The right half of a drone's removable tail, seen from behind. x runs aft from the nose, z up from the ground.

- Front: meets the fuselage at a plane through x 1,289, z 285, its top leaning 17° aft.
- Rear: ends at x 1,880 in a 70 mm circle centred at z 335. A motor holder inside has an M4 screw at x 1,851, fitted from outside.
- Left half: bonded on at the centre plane.
- A ventral fin reaches down to a foot strip at z 4, centred on x 1,780, which carries about 20 N at rest.
- Tail rods of 10 and 8 mm and a thin lead leave the flank at about x 1,611, 1,649 and 1,631, 33.5° above level and swept 10° aft.
- A finned motor controller, 92 × 46 mm, goes in from below at x 1,425.
- An antenna's M6 stud passes the spine at x 1,365.
- Air must escape through the flank.
- Outdoors, 80 a year.

Split at the centre plane, cone and fin have no undercut, so half of the fin can be formed in one with the shell. That saves a joint where the fin meets the belly. At 80 a year one tool and ASA sheet are enough, and ASA stands sunlight. The wall is 1 mm; frames inside and a rod in the fin can carry the larger loads.

After forming, the edges are routed. The front stops 0.3 mm short of the joint plane, so the skins never hold the joint open. The fin ends just above its foot.

The openings follow what passes through: 10.5 and 8.5 mm for the rods, 6.5 for the lead, half of a 7 mm hole for the antenna and 8.5 for the motor screw's head. The belly is cut away over 108 mm for the controller. Four slanted slots, 21 × 5 mm, let the air out. The angled holes are drilled in a jig.

CAD program (FreeCAD, mm):

```python
"""Right tail cone."""

import math

import FreeCAD as App
import Part
from FreeCAD import Vector

GLUE = 0.15  # bond line
SEAM = GLUE / 2  # off each formed half, for the bond line between the two
LENGTH = 1880
NOSE_Z, NOSE_FLAT = 210, 0.5
HULL = [  # x, half width, bottom, top, fullness (2 is an ellipse)
    (-NOSE_FLAT, 0, NOSE_Z, NOSE_Z, 2), (4, 20, 190, 232, 2), (25, 49, 165, 267, 2.1), (100, 90, 131, 319, 2.15), (250, 121, 111, 368, 2.2),
    (450, 137, 106, 396, 2.3), (700, 141, 106, 402, 2.3), (950, 136, 117, 399, 2.3), (1150, 116, 152, 392, 2.25), (1350, 88, 203, 385, 2.2),
    (1600, 56, 262, 378, 2.1), (LENGTH, 35, 300, 370, 2)]
HULL_WALL = 1
THRUST_Z = (HULL[-1][2] + HULL[-1][3]) / 2
JOINT_X, JOINT_Z, JOINT_LEAN, JOINT_GAP = 1289, 285, 17, 0.3  # the seam where the tail cone comes off
VENT_X, VENT_Z, VENT_PITCH, VENT_RISE, VENT_COUNT, VENT_SLOT, VENT_LEAN = 1624, 294, 13, 2, 4, (21, 5), 65
ANTENNA_X = 1365
ANTENNA_HOLE = 7
FIN = [(0, 1735, 1830, 0.125), (312, 1495, 1783, 0.09)]  # z, leading edge, trailing edge, thickness
FOOT_HEIGHT = 4
CRUISE_ESC_LENGTH = 92
CRUISE_ESC_X = 1425
CRUISE_WINDOW = (108, 49)
TAIL_X, TAIL_Z, TAIL_ANGLE = 1700, 316, 33.5
TAIL_ROOT, TAIL_TIP, TAIL_FRONT, TAIL_BACK, TAIL_HINGE = 74, 524, (-186, -30), (90, 146), 0.75
TAIL_RODS, TAIL_ROD_START, TAIL_PLUG_X = [(-105, 10), (-68, 8)], 16, -86  # x from the hinge line, outside
CUP_SCREW_X = 1851
CUP_SCREW_HOLE = 8.5
X, Y, Z = Vector(1, 0, 0), Vector(0, 1, 0), Vector(0, 0, 1)
TAIL_AT = App.Placement(Vector(TAIL_X, 0, TAIL_Z), App.Rotation(X, TAIL_ANGLE))
JOINT_AT = App.Placement(Vector(JOINT_X, 0, JOINT_Z), App.Rotation(Y, JOINT_LEAN))


def block(x, y, z):
    return Part.makeBox(x[1] - x[0], y[1] - y[0], z[1] - z[0], Vector(x[0], y[0], z[0]))


def upright(x, y, z, turn=0):
    """The place of a flat piece stood up along x."""
    return App.Placement(Vector(x, y, z), App.Rotation(X, 90) * App.Rotation(Z, turn))


def spline(points, closed=False):
    curve = Part.BSplineCurve()
    curve.interpolate(Points=points, PeriodicFlag=closed, Parameters=[float(k) for k in range(len(points) + closed)])
    return curve.toShape()


def blend(rows, at):
    """The values between rows (key, value, ...), on smooth curves that never overshoot."""
    k = min(max(sum(row[0] <= at for row in rows) - 1, 0), len(rows) - 2)
    step = lambda i: rows[i + 1][0] - rows[i][0]
    rate = lambda i, j: (rows[i + 1][j] - rows[i][j]) / step(i)

    def slope(i, j):
        if i in (0, len(rows) - 1):
            return rate(min(i, len(rows) - 2), j)
        a, b, p, q = rate(i - 1, j), rate(i, j), step(i - 1), step(i)
        return 3 * (p + q) / ((2 * q + p) / a + (q + 2 * p) / b) if a * b > 0 else 0

    h = step(k)
    t = (at - rows[k][0]) / h
    return [(1 + 2 * t) * (1 - t) ** 2 * rows[k][j] + t * (1 - t) ** 2 * h * slope(k, j) + t * t * (3 - 2 * t) * rows[k + 1][j] + t * t * (t - 1) * h * slope(k + 1, j)
            for j in range(1, len(rows[0]))]


def shrunk(row_at, x, inset):
    """The row (half width, bottom, top, fullness) of a surface that lies inset inside a body."""
    if not inset:
        return row_at(x)
    near = [(row_at(x + inset * math.sin(a)), inset * math.cos(a)) for a in map(math.radians, range(-84, 85, 6))]
    return min(r[0] - d for r, d in near), max(r[1] + d for r, d in near), min(r[2] - d for r, d in near), row_at(x)[3]


def oval(x, half, bottom, top, fullness):
    middle = (bottom + top) / 2
    points = []
    for k in range(24):
        c, s = math.cos(math.radians(180 + 15 * k)), math.sin(math.radians(180 + 15 * k))
        reach = (abs(c) ** fullness + abs(s) ** fullness) ** (-1 / fullness)
        points.append(Vector(x, half * c * reach, middle + (top - middle) * s * reach))
    return Part.Wire([spline(points, closed=True)])


HULL_BY_ROOT = [(math.sqrt(x + NOSE_FLAT), *rest) for x, *rest in HULL]  # the nose is round where sizes follow the root of x


def hull_row(x, inset=0):
    return shrunk(lambda at: blend(HULL_BY_ROOT, math.sqrt(max(at + NOSE_FLAT, 0))), x, inset)


def hull_z(x, y=0, inset=0):
    half, bottom, top, n = hull_row(x, inset)
    return (top + bottom) / 2 + (top - bottom) / 2 * max(1 - abs(y / half) ** n, 0) ** (1 / n)


def belly_z(x, y=0, inset=0):
    """Height of the belly."""
    _, bottom, top, _ = hull_row(x, inset)
    return top + bottom - hull_z(x, y, inset)


def stations(start, end, count, fine):
    """Even steps, with eight fine ones at each end that keep a loft's ends true."""
    a, b = start + 8 * fine, end - 8 * fine
    return [start + k * fine for k in range(8)] + [a + (b - a) * k / (count - 1) for k in range(count)] + [b + k * fine for k in range(1, 9)]


def whole_hull(inset):
    roots = stations(math.sqrt(inset + NOSE_FLAT), math.sqrt(LENGTH + 20), 64, 0.09)
    sections = [oval(x, *hull_row(x, inset)) for x in (root ** 2 - NOSE_FLAT for root in roots)]
    return Part.makeLoft(sections, True, False, False, 8)


def hull(start, end, inset=0):
    return whole_hull(inset).common(block((start, end), (-200, 200), (0, 500)))


def foil_point(front, back, thick, v, inset, edge):
    """A point of a symmetric NACA four-digit section. v runs from -1 at the trailing edge below, round the nose, to 1 above; its square is the share of the chord."""
    def outer(v):
        u, chord = v * v, back - front
        half = 5 * thick * (0.2969 * abs(v) - 0.126 * u - 0.3516 * u ** 2 + 0.2843 * u ** 3 - 0.1036 * u ** 4) + edge * u / chord
        return complex(front + u * chord, math.copysign(half, v) * chord)

    along = outer(v + 1e-4) - outer(v - 1e-4)
    point = outer(v) - 1j * inset * along / abs(along)
    return point.real, point.imag


def hinge_point(y):
    share = (y - TAIL_ROOT) / (TAIL_TIP - TAIL_ROOT)
    front, back = (a + (b - a) * share for a, b in (TAIL_FRONT, TAIL_BACK))
    return Vector(front + TAIL_HINGE * (back - front), y, 0)


CONE_START = 1235
VENTS = [(VENT_X + k * VENT_PITCH, VENT_Z + k * VENT_RISE) for k in range(VENT_COUNT)]
CONE_HOLES = [(x, d + 0.5) for x, d in TAIL_RODS] + [(TAIL_PLUG_X, 6.5)]  # tail rods and servo lead


def ahead_of_joint():
    """All that lies ahead of the tail joint."""
    return block((-300, JOINT_GAP), (-400, 400), (-400, 400)).transformed(JOINT_AT.toMatrix())


def tail_rod_hole(x, d):
    """A cylinder along the hinge line, x behind it."""
    along = (hinge_point(TAIL_TIP) - hinge_point(TAIL_ROOT)).normalize()
    origin = hinge_point(TAIL_ROOT) + along.cross(Z) * x
    start = origin + along * ((TAIL_ROD_START - origin.y) / along.y)
    return Part.makeCylinder(d / 2, 80, TAIL_AT.multVec(start), TAIL_AT.Rotation.multVec(along))


def fin_body(inset):
    """The ventral fin, with a round trailing edge."""
    sections = []
    for z, front, back, thick in FIN:
        flank = [Vector(*foil_point(front, back - 2, thick, k / 16, inset, 2), z) for k in range(-16, 17)]
        tail = Vector(flank[-1].x + flank[-1].y, 0, z)
        sections.append(Part.Wire([spline(flank), Part.Arc(flank[-1], tail, flank[0]).toShape()]))
    return Part.makeLoft(sections, True, True)


def cone_form(inset):
    """The tail cone with its fin: the outside, or with the wall as inset, the tool."""
    cone = hull(CONE_START - 5 * bool(inset), LENGTH + 10 * bool(inset), inset)
    return cone.fuse(fin_body(inset))


def vent(x, z):
    long, wide = VENT_SLOT
    a, r = (long - wide) / 2, wide / 2
    outline = Part.Wire([
        Part.LineSegment(Vector(-a, -r, 0), Vector(a, -r, 0)).toShape(),
        Part.Arc(Vector(a, -r, 0), Vector(a + r, 0, 0), Vector(a, r, 0)).toShape(),
        Part.LineSegment(Vector(a, r, 0), Vector(-a, r, 0)).toShape(),
        Part.Arc(Vector(-a, r, 0), Vector(-a - r, 0, 0), Vector(-a, -r, 0)).toShape()])
    return Part.Face(outline).extrude(Z * 80).transformed(upright(x, 100, z, VENT_LEAN).toMatrix())


def cruise_window():
    """The slice off the belly that opens the cruise controller's well."""
    long, wide = CRUISE_WINDOW
    a, b = (Vector(x, 0, belly_z(x, wide / 2, HULL_WALL)) for x in (CRUISE_ESC_X - CRUISE_ESC_LENGTH / 2, CRUISE_ESC_X + CRUISE_ESC_LENGTH / 2))
    window = block((-long / 2, long / 2), (-40, 0), (-60, 60))
    window = window.makeFillet(8.5, [e for e in window.Edges if e.BoundBox.ZLength > 100])
    middle = (a + b) * 0.5
    turn = math.degrees(math.atan2(b.z - a.z, b.x - a.x))
    return window.transformed(upright(middle.x, 0, middle.z, turn).toMatrix())


def make_right_tail_cone():
    shell = cone_form(0).cut(cone_form(HULL_WALL))
    shell = shell.common(block((CONE_START - 20, LENGTH - GLUE), (SEAM, 200), (FOOT_HEIGHT + GLUE, 500)))
    shell = shell.cut(ahead_of_joint())
    for x, z in VENTS:
        shell = shell.cut(vent(x, z))
    shell = shell.cut(Part.makeCylinder(CUP_SCREW_HOLE / 2, 80, Vector(CUP_SCREW_X, 20, THRUST_Z), Y))
    for x, d in CONE_HOLES:
        shell = shell.cut(tail_rod_hole(x, d))
    shell = shell.cut(Part.makeCylinder(ANTENNA_HOLE / 2, 15, Vector(ANTENNA_X, 0, hull_z(ANTENNA_X) - 10)))
    return shell.cut(cruise_window())


result = make_right_tail_cone()
Part.show(result)
```
